We need the left front leg of a small walking toy alligator, 100,000 a year. The leg does not move on the body; the whole toy rocks and slides on its feet.

Datum: the floor at mid-plane under the winder; x left, y rearward, z up, in mm.

1. The body, of ABS, offers an upright seat at x 11.4. Through it goes a six-sided socket, 3.6 long and 2.8 high with 2.5 flats above and below, centred at y −8.6, z 15.9. The wall there is 1.6 thick, with free room behind it to 2.8 deep. The socket's long axis falls 9° toward the rear.
2. The foot stands flat on the floor, centred about x 21, y −16.
3. Nothing passes x 35.
4. A child may pull the leg straight out with 70 N.
5. It should look like a plump reptile's leg with claws, and its colour may change from batch to batch.

ABS suits a coloured, sculpted piece that is cemented to a body, and a new colour needs only new resin in the same mould.

The leg runs from an oval shoulder, cut flat at the seat, down and outward to a broad paw with two skin folds and three blunt claws. The claws end near x 29. The sole is cut flat at the floor.

A solid leg would sink as it cools. A tapered pin therefore cores it from the sole toward the shoulder, about 4.6 mm across at the foot and narrowing upward, where only the floor sees the hole.

The key fills the socket's section and is 2.6 mm long, so it passes right through the wall and the leg seats on its face. Its end is slightly smaller, to enter easily. In the wall its flanks give 11 × 1.6 = 18 mm² for cement, so 70 N is 4 MPa in shear. The key's own section of 8.6 mm² sees 8 MPa.

CAD program (CadQuery, mm):

```python
"""Left foreleg."""

from math import asin, atan2, copysign, cos, degrees, dist, hypot, radians, sin, tan
import cadquery as cq

WINDER_Z = 14.5
PEG_W = 3.6
PEG_H = 2.8
PEG_L = 2.6
SEAM_SLOPE = tan(radians(9))
SHOULDER_X, SHOULDER_Y = 11.4, -8.6
FORELEG_FORMS = {  # the left one, from the floor under the winder
    "shoulder": (1, "egg", (13, -9.5, 14.1), (3.1, 5.4, 8.1), (7, -23, -26), 2.7),
    "arm": (2.5, "horn", (13.4, -8.2, 12), (18.7, -12.6, 4.2), 3.6, 4.5),
    "upper fold": (0.9, "egg", (17.6, -12.5, 7.4), (4.3, 2.6, 3.5), (11, -4, 35), 2.2),
    "lower fold": (0.9, "egg", (19.4, -14.3, 5.6), (4.6, 2.4, 3.6), (10, -3, 32), 2.1),
    "paw": (1.1, "egg", (20.7, -15.6, 3.5), (5.8, 5, 3.9), (-9, -10, 30), 2.3),
}
FORELEG_SPINE = [(11.3, -9.5, 19.5), (12.8, -9, 14), (15.8, -10.5, 8.5), (18.8, -13, 4.6), (21.6, -16.8, 3.4)]
FORE_CLAWS = [((18.5, -19.7, 2.6), (19, -24.3, 2.2), 1.9), ((22.4, -19.2, 3.8), (24.7, -23, 2.8), 2.2), ((25.6, -16.4, 4.2), (29.2, -17.8, 4.2), 1.9)]  # root, tip, radius
CLAW_TIP_R, CLAW_BELLY = 0.75, 0.35
FORE_CORE = ((21, -15.9, 0), (13.8, -7.6, 9.8), 2.5, 1.3)


def polar(r, angle, about=(0, 0)):
    return about[0] + r * cos(radians(angle)), about[1] + r * sin(radians(angle))


SHOULDER = cq.Plane(
    (SHOULDER_X, SHOULDER_Y, WINDER_Z - SEAM_SLOPE * SHOULDER_Y),
    (0.0, 1.0, -SEAM_SLOPE),
    (1.0, 0.0, 0.0),
)
FAR = 60


def egg(centre, radii, turn, full):
    """Gives the height of a point over a turned superellipsoid."""
    plane = cq.Plane(cq.Location(centre, turn))
    axes = [(*way.toTuple(), r) for way, r in zip((plane.xDir, plane.yDir, plane.zDir), radii)]

    def height(x, y, z):
        x, y, z = x - centre[0], y - centre[1], z - centre[2]
        level = slope = 1e-12
        for a, b, c, r in axes:
            u = abs(a * x + b * y + c * z) / r
            level += u**full
            slope += (u ** (full - 1) / r) ** 2
        size = level ** (1 / full)
        return (size - 1) * size ** (full - 1) / slope**0.5

    return height


def horn(a, b, ra, rb):
    """Gives the height of a point over a cone with ball ends."""
    length = dist(a, b)
    way = [(q - p) / length for p, q in zip(a, b)]
    lean = tan(asin((rb - ra) / length))

    def height(*point):
        along = sum((p - q) * w for p, q, w in zip(point, a, way))
        across = abs(dist(point, a) ** 2 - along**2) ** 0.5
        foot = min(max(along + lean * across, 0), length)
        return hypot(across, along - foot) - ra - (rb - ra) * foot / length

    return height


def blended(forms):
    """Gives the height of a point over the forms, joined by fillets."""
    steps = [(blend, {"egg": egg, "horn": horn}[kind](*sizes)) for blend, kind, *sizes in forms]

    def height(*point):
        h = FAR
        for blend, form in steps:
            sign, k, g = copysign(1, blend), abs(blend), form(*point)
            h = sign * (min(sign * h, g) - max(1 - abs(sign * h - g) / k, 0) ** 3 * k / 6)
        return h

    return height


def on_skin(height, start, way):
    """Where a ray from inside meets the skin."""
    reach, h = 0, height(*start.toTuple())
    while h < 0:
        inside, depth = reach, h
        reach += min(max(-h, 0.2), 1.5)
        h = height(*(start + way * reach).toTuple())
    for _ in range(4):
        middle = inside + (reach - inside) * depth / (depth - h)
        there = height(*(start + way * middle).toTuple())
        inside, depth, reach, h = (middle, there, reach, h) if there < 0 else (inside, depth, middle, there)
    return start + way * middle


def curve(points):
    return cq.Edge.makeSpline(points, parameters=list(range(len(points))))


def loop(points):
    """A smooth closed section in two halves."""
    half = len(points) // 2
    there, back = ((points[k + 1] - points[k - 1]) * 0.5 for k in (0, half))
    ways = [(points[: half + 1], [there, back]), (points[half:] + points[:1], [back, there])]
    return cq.Wire.assembleEdges(
        [cq.Edge.makeSpline(run, tangents=ends, parameters=list(range(half + 1)), scale=False) for run, ends in ways]
    )


def flattened(points, normal):
    """The small first or last row of a loft, laid in a plane so that it can be capped."""
    return [p - normal * (p - points[0]).dot(normal) for p in points]


def spread(a, b, count):
    return [a + (b - a) * k / (count - 1) for k in range(count)]


def point(root, tip, root_r, tip_r, belly=0):
    """A claw, or the pin that cores the leg: a blunt cone whose flank may swell."""
    way = tip - root
    length = way.Length
    flare = degrees(atan2(root_r - tip_r, length - tip_r)) + 3 * belly / length * 57
    flat, round_r = tip_r / 4, tip_r * 3 / 4
    shoulder = polar(round_r, flare, (flat, length - round_r))
    profile = cq.Workplane("XZ").lineTo(root_r, 0)
    if belly:
        profile = profile.sagittaArc(shoulder, -belly)
    else:
        profile = profile.lineTo(*shoulder)
    part = profile.radiusArc((flat, length), -round_r).lineTo(0, length).close().revolve()
    return part.val().moved(cq.Plane(root, None, way).location)


def key_section(more=0):
    w, h = PEG_W / 2 + more, PEG_H / 2 + more
    return [(w, 0), (0.7 * w, h), (-0.7 * w, h), (-w, 0), (-0.7 * w, -h), (0.7 * w, -h)]


def leg_skin(forms, spine):
    """A leg, lofted through rings of rays from its spine, with a fan of them over each end."""
    height, path = blended(forms.values()), cq.Edge.makeBezier([cq.Vector(p) for p in spine])
    stations = [(0, fan) for fan in spread(174, 98, 9)] + [(t, 90) for t in spread(0, 1, 48)] + [(1, fan) for fan in spread(84, 6, 14)]
    rings = []
    for t, fan in stations:
        start, along = path.positionAt(t), path.tangentAt(t)
        side = along.cross(cq.Vector(1, 1, 0.6)).normalized()
        up = along.cross(side)
        on, out = polar(1, fan)
        turns = [polar(1, 7.5 * k) for k in range(48)]
        ways = [along * on + (side * c + up * s) * out for c, s in turns]
        rings.append([on_skin(height, start, way) for way in ways])
    ends = [flattened(rings[0], path.tangentAt(0)), flattened(rings[-1], path.tangentAt(1))]
    top, toe = (cq.Wire.assembleEdges([curve(ring[:25]), curve(ring[24:] + ring[:1])]) for ring in ends)
    return cq.Solid.makeLoft([top, *map(loop, rings[1:-1]), toe])


def leg_core(sole, end, sole_r, end_r):
    """The hollow that a pin leaves from the sole up."""
    sole, end = cq.Vector(sole), cq.Vector(end)
    return point(sole * 1.2 - end * 0.2, end, sole_r, end_r)


def leg(forms, spine, claws, core, face):
    points = []
    for root, tip, r in claws:
        root, tip = cq.Vector(root), cq.Vector(tip)
        points.append(point(root * 1.3 - tip * 0.3, tip, r, CLAW_TIP_R, CLAW_BELLY))
    # the room outside the shoulder seam and above the floor
    room = cq.Workplane("XY").box(FAR, FAR, FAR, centered=(False, True, False)).translate((SHOULDER_X, 0, 0))
    key = (
        cq.Workplane(face)
        .polyline(key_section())
        .close()
        .workplane(offset=-PEG_L)
        .polyline(key_section(-0.03))
        .close()
        .loft(ruled=True, combine=False)
    )
    return (
        cq.Workplane(obj=leg_skin(forms, spine).fuse(*points).clean())
        .intersect(room)
        .cut(cq.Workplane(obj=leg_core(*core)))
        .union(key)
    )


result = leg(FORELEG_FORMS, FORELEG_SPINE, FORE_CLAWS, FORE_CORE, SHOULDER)
```
